Between a steel gearmotor shaft and a plastic mower wheel we need a piece that passes on the torque without the plastic giving way.

Zero is the shaft's shoulder, outward positive. The shaft is 12 mm with one flat, 4.5 from its axis, from −20.5 to 0. Beyond the shoulder it is an M8 thread. The gear housing ends at −21 and stands still. The wheel's hub is glass-filled polypropylene, 24.4 across, and runs from −18 to +3; its hole is yours to shape. A washer 24 across and an M8 nut press on the hub's outer end.

Peak torque is 6 N m, in both directions. A kerb puts 200 N on the wheel, at −3. The wheel must come off for service, and the nut must stay tight for years. Wet grass reaches the joint. Quantity: 40,000 a year.

With contact along the whole flat, 6 N m presses with up to 3 × 6000 / (3.97² × 19.4) = 59 MPa at its edge. That would be safe for A380, which yields at about 160, but polypropylene would creep.

So the driver has a D-shaped bore for the shaft and a hexagon outside for the wheel. The hexagon is 17 across flats at its outer end and brings the pressure on the hub down to about 8 MPa. At least 2.5 mm of metal remains round the bore.

A 3 mm end wall lies between shoulder and washer. The nut clamps it metal to metal, so its preload does not depend on plastic. But the shoulder bears on only some 40 mm²: the usual 25 N m for M8 would press with 25,000 / (0.2 × 8 × 40) = 390 MPa and crush the wall. The nut is therefore tightened to 10 N m, which gives 156 MPa. The hexagon widens inward by 1° a side and ends in a flange 26 across, against which the nut draws the wheel free of play. A plain flange at −18 does not ensure that: driver and hub both end at +3, so the washer can land on the metal and leave the wheel loose. Nor is it enough to shorten the driver by 0.1 mm: squeezing the hub that far takes 0.1 / 21 × 6000 × 202 = 5800 N of the nut's 6250, and the lengths of hub and driver together scatter by some ±0.2 mm. So the flange's face lies 0.2 mm back, at −18.2, and carries three points 0.5 mm high. They sink 0.1 to 0.5 mm into the hub before the washer lands on the metal. The plastic gives way under them at about 150 MPa, so this takes at most 3 × 2.0 × 150 = 900 N, and the end wall keeps over 5000. A wheel refitted after service is turned by one flat, to give the points fresh plastic; after that they only fill their old dents.

Die casting gives bore and hexagon in one shot, and their tapers are its draft; the bore's loads the flat's outer end first. It opens by 0.2 mm over the flat's length, so at 6 N m on a dry shaft the A380 yields at that end until 3 × 6000 / (3.97² × 160) = 7 mm of the flat bears, and that leaves play. The driver is therefore set on the shaft with a gap-filling retaining compound and its activator: at only 5 MPa of shear, π × 12 × 19.4 = 731 mm² carries 22 N m. A dose of 0.1 ml fills the gap without running onto the gear housing. The driver then stays on the shaft when the wheel comes off.

CAD program (CadQuery, mm):

```python
"""Wheel driver. It takes the torque from the shaft's flat. The nut clamps its end wall to the shaft's shoulder, and draws the wheel onto its tapered hexagon and the points on its flange. Retaining compound fills the gap that the bore's draft leaves round the shaft. Z runs outward along the axle, and the shaft's shoulder, the brief's zero, is at Z = 178."""

import math
import cadquery as cq


def lean(height, angle):
    return abs(height) * math.tan(math.radians(angle))


def peg(z0, z1, d, angle):
    """A round boss or core pin, d across at its free end z1 and wider at its root z0."""
    return cq.Workplane(obj=cq.Solid.makeCone(d / 2 + lean(z1 - z0, angle), d / 2, abs(z1 - z0), cq.Vector(0, 0, z0), cq.Vector(0, 0, z1 - z0)))


TREAD_IN = 160
SHAFT_D = 12
SHAFT_FLAT = 4.5
HUB_START = 158
HUB_END = 181
HUB_LEAD = 0.6
DRIVER_HEX = 17
DRIVER_FLANGE = 26
DRIVER_DRAFT = 1
SHAFT_SHOULDER = 178
SEAT = TREAD_IN - 0.2  # the flange's face stays clear of the wheel, which begins at TREAD_IN
POINT_R, POINT_TIP, POINT_HEIGHT = 10.2, 0.6, 0.5  # three points on the flange sink into the wheel before the washer lands on the driver


def driver_hexagon():
    grow = lean(HUB_END - SEAT, DRIVER_DRAFT)
    root = cq.Sketch().regularPolygon((DRIVER_HEX + 2 * grow) / math.sqrt(3), 6).vertices().fillet(1 + grow)
    return cq.Workplane("XY", origin=(0, 0, SEAT)).placeSketch(root).extrude(HUB_END - SEAT, taper=DRIVER_DRAFT)


bore, flat = SHAFT_D + 0.06, SHAFT_FLAT + 0.03

point = peg(-0.2, POINT_HEIGHT, POINT_TIP, 45).val()
points = (
    cq.Workplane("XY", origin=(0, 0, SEAT))
    .polarArray(POINT_R, 0, 360, 3)
    .eachpoint(lambda loc: point.moved(loc))
)

shaft_side = (
    cq.Workplane("XZ")
    .polyline([
        (-9, HUB_START - 1),
        (flat + lean(SHAFT_SHOULDER - HUB_START + 1, 0.6), HUB_START - 1),
        (flat, SHAFT_SHOULDER),
        (-9, SHAFT_SHOULDER),
    ])
    .close()
    .extrude(9, both=True)
)

driver = (
    peg(SEAT, HUB_START, DRIVER_FLANGE, 3)
    .union(driver_hexagon())
    .union(points)
    .cut(peg(HUB_START - 1, SHAFT_SHOULDER, bore, 0.6).intersect(shaft_side))
    .cut(peg(SHAFT_SHOULDER - 1, HUB_END + 1, 8.2, 2))
    .cut(peg(HUB_START - 1, HUB_START + HUB_LEAD, bore + 0.2, 45))
)

result = driver
```
